Above the propellers of a school quadcopter sits a deck for the pupils' sensors, with a guard over them for when the craft tips over. Origin under the deck at the craft's centre, nose toward -y.

Four posts carry it, with M3 screws from above at (±24, ±27). Three sensor boards, 40 × 26 mm, stand on 5 mm spacers with M3 screws at (±41, 1.5), (±41, 20.5) and (±9.5, -33.5). The front board holds an ultrasonic rangefinder, 45 mm wide and 30 mm high over the datum, which looks forward past y = -63 and needs a free view. Leads come up from the boards below. Pupils tie 30 g of payload at about y = 68.

The locker leaves 78 mm of height above the datum. Keep it light, and let the deck come off with a straight hex key. 600 a year, no press tools.

Deck and guard can be one sheet, folded twice, with no joints between them: 1.2 mm aluminium 6061-T6, laser-cut, bent and painted. The inside radius is 4.8 mm, four times the thickness, so the outer fibre stretches 1.2 / 10.8 = 11%.

Two uprights, 10.5 mm wide, rise at the front corners to a hoop 52 mm high. They stand 87 mm apart, so the front board passes between them and the rangefinder looks out freely. The hoop's cross bar passes over the front post screws; two 3 mm holes in it let a straight key through.

Windows lighten the deck and pass the leads. A tail reaches back to y = 86 for the payload. Cable ties, 2.5 mm wide, go through its window and round its rails; its small holes, also 2.5 mm, pass only thin cord.

The uprights are the weak point. At their lower holes, both together fold at 2 × 8 × 1.2² / 4 × 275 / 40 = 40 N. Thicker sheet would be stronger, but heavier.

CAD program (build123d, mm):

```python
"""Deck. One sheet, folded twice: the deck for the modules, two uprights, and the hoop that guards them."""

from build123d import *

SMALL_HOLE = 2.5
CUT_M3 = 3.4
CORNER_R = 1.0
DECK_T = 1.2
DECK_POST = (24.0, 27.0)
DECK_BEND_R, HOOP_FRONT, HOOP_HIGH, HOOP_IN, HOOP_OUT = 4 * DECK_T, -48.5, 52.0, 43.5, 54.0
DECK_BEND_Y = HOOP_FRONT + DECK_BEND_R + DECK_T
DECK_HALF = [(0, -40), (HOOP_IN, -40), (HOOP_IN, DECK_BEND_Y), (HOOP_OUT, DECK_BEND_Y), (HOOP_OUT, -27), (45, 1), (45, 25), (28.5, 36), (28.5, 49), (21, 49), (21, 86), (0, 86)]
HOOP_HALF = [(0, -30.5), (HOOP_IN, -30.5), (HOOP_IN, DECK_BEND_Y), (HOOP_OUT, DECK_BEND_Y), (HOOP_OUT, -21), (39, -6), (31, -6), (27, -10), (26.5, -22.5), (0, -22.5)]
HOOP_HOLE_X, HOOP_HOLE_Z, HOOP_TOP_HOLE = 48.0, (11.5, 40.5), (31.0, -11.5)  # the lower holes lie clear of the bend and of its die's opening
HOOP_INNER_R, KEY_HOLE = 8.0, 3.0  # a straight key reaches the deck's front screws through two holes in the cross bar
SIDE_WINDOW = [(29.5, -3.5), (40, -2), (47, -25.5), (36.5, -25.5)]
FRONT_WINDOW = [(-20.5, -25.5), (20.5, -25.5), (20.5, 1.5), (7, 1.5), (7, 14), (-7, 14), (-7, 1.5), (-13.5, 1.5), (-13.5, 9.5), (-20.5, 9.5)]  # its side bay lies over a pin header on a board below
MODULE_WINDOW, MODULE_WINDOW_X = (13.0, 18.0), 31.0  # under the side modules
MIDDLE_WINDOW, MIDDLE_WINDOW_Y = (29.0, 9.0), 40.5
TAIL_WINDOW, TAIL_WINDOW_Y = (29.0, 23.5), 68.3
TAIL_EAR, TAIL_EAR_R = (10.0, 67.0), 4.0
DECK_HOLES = [(18, 82.5), (18, 53), (24.5, 45.5), (11, 6), (11, 20), (11, 28)]
MODULE_HOLE = (1.0, 9.5)
MODULE_AT, ADAPTER_Y = (42.0, 11.0), -34.5


def both_sides(half):
    """A closed outline from its half at x >= 0, which starts and ends on the centre line."""
    return half[1:-1] + [(-x, y) for x, y in reversed(half[1:-1])]


def mirrored(x, y):
    return [(x, y), (-x, y)]


def corners(x, y):
    return [(x, y), (-x, y), (-x, -y), (x, -y)]


def rounded(points, radius, sharp=lambda v: False):
    """A polygon with rounded corners."""
    area = sum(a[0] * b[1] - b[0] * a[1] for a, b in zip(points, points[1:] + points[:1]))
    with BuildSketch() as shape:
        Polygon(*(points if area > 0 else points[::-1]), align=None)
        fillet([v for v in shape.vertices() if not sharp(v)], radius)
    return shape.sketch


MODULES = [Pos(-MODULE_AT[0], MODULE_AT[1]), Pos(*MODULE_AT) * Rot(0, 0, 180), Pos(0, ADAPTER_Y) * Rot(0, 0, 90)]
MODULE_SCREWS = [module * Pos(MODULE_HOLE[0], side * MODULE_HOLE[1]) for module in MODULES for side in (1, -1)]


def deck_sketch():
    with BuildSketch() as deck:
        add(rounded(both_sides(DECK_HALF), 2, sharp=lambda v: v.Y < DECK_BEND_Y + 0.1))
        add(rounded(FRONT_WINDOW, 1.5), mode=Mode.SUBTRACT)
        with Locations(*mirrored(MODULE_WINDOW_X, MODULE_AT[1])):
            RectangleRounded(*MODULE_WINDOW, 2, mode=Mode.SUBTRACT)
        for side in (1, -1):
            add(rounded([(side * x, y) for x, y in SIDE_WINDOW], CORNER_R), mode=Mode.SUBTRACT)
        with Locations((0, MIDDLE_WINDOW_Y)):
            RectangleRounded(*MIDDLE_WINDOW, CORNER_R, mode=Mode.SUBTRACT)
        add(tail_window_sketch(), mode=Mode.SUBTRACT)
        with Locations(*corners(*DECK_POST), *MODULE_SCREWS):
            Circle(CUT_M3 / 2, mode=Mode.SUBTRACT)
        with Locations(*[at for hole in (*DECK_HOLES, TAIL_EAR) for at in mirrored(*hole)]):
            Circle(SMALL_HOLE / 2, mode=Mode.SUBTRACT)
    return deck.sketch


def tail_window_sketch():
    with BuildSketch() as window:
        with Locations((0, TAIL_WINDOW_Y)):
            RectangleRounded(*TAIL_WINDOW, CORNER_R)
        with Locations(*mirrored(TAIL_EAR[0] + TAIL_EAR_R, TAIL_EAR[1])):
            SlotCenterToCenter(2 * TAIL_EAR_R, 2 * TAIL_EAR_R, mode=Mode.SUBTRACT)
        fillet([v for v in window.vertices() if abs(v.X) > TAIL_WINDOW[0] / 2 - 0.1 and abs(v.Y - TAIL_EAR[1]) < TAIL_EAR_R + 0.1], 3.5)
    return window.sketch


def hoop_sketch():
    with BuildSketch() as hoop:
        add(rounded(both_sides(HOOP_HALF), 4, sharp=lambda v: v.Y < HOOP_HALF[0][1] + 0.1))
        fillet([v for v in hoop.vertices() if abs(v.Y - HOOP_HALF[0][1]) < 0.1], HOOP_INNER_R)
        with Locations(*mirrored(DECK_POST[0], -DECK_POST[1])):
            Circle(KEY_HOLE / 2, mode=Mode.SUBTRACT)
        with Locations(*mirrored(*HOOP_TOP_HOLE)):
            Circle(SMALL_HOLE / 2, mode=Mode.SUBTRACT)
    return hoop.sketch


outer = DECK_BEND_R + DECK_T
with BuildPart() as deck:
    with BuildSketch(Plane.YZ.offset(HOOP_IN), Plane.YZ.offset(-HOOP_OUT)):
        with Locations((HOOP_FRONT, 0)):
            RectangleRounded(4 * outer, HOOP_HIGH, outer, align=Align.MIN)
        with Locations((HOOP_FRONT + DECK_T, DECK_T)):
            RectangleRounded(4 * outer, HOOP_HIGH - 2 * DECK_T, DECK_BEND_R, align=Align.MIN, mode=Mode.SUBTRACT)
        with Locations((HOOP_FRONT, 0)):
            Rectangle(outer, HOOP_HIGH, align=Align.MIN, mode=Mode.INTERSECT)
    extrude(amount=HOOP_OUT - HOOP_IN)
    with BuildSketch(Plane.XZ):
        with Locations(*[at for z in HOOP_HOLE_Z for at in mirrored(HOOP_HOLE_X, z)]):
            Circle(SMALL_HOLE / 2)
    extrude(amount=-HOOP_FRONT, mode=Mode.SUBTRACT)
    extrude(deck_sketch(), amount=DECK_T)
    with BuildSketch(Plane.XY.offset(HOOP_HIGH - DECK_T)):
        add(hoop_sketch())
    extrude(amount=DECK_T)

result = deck.part
```
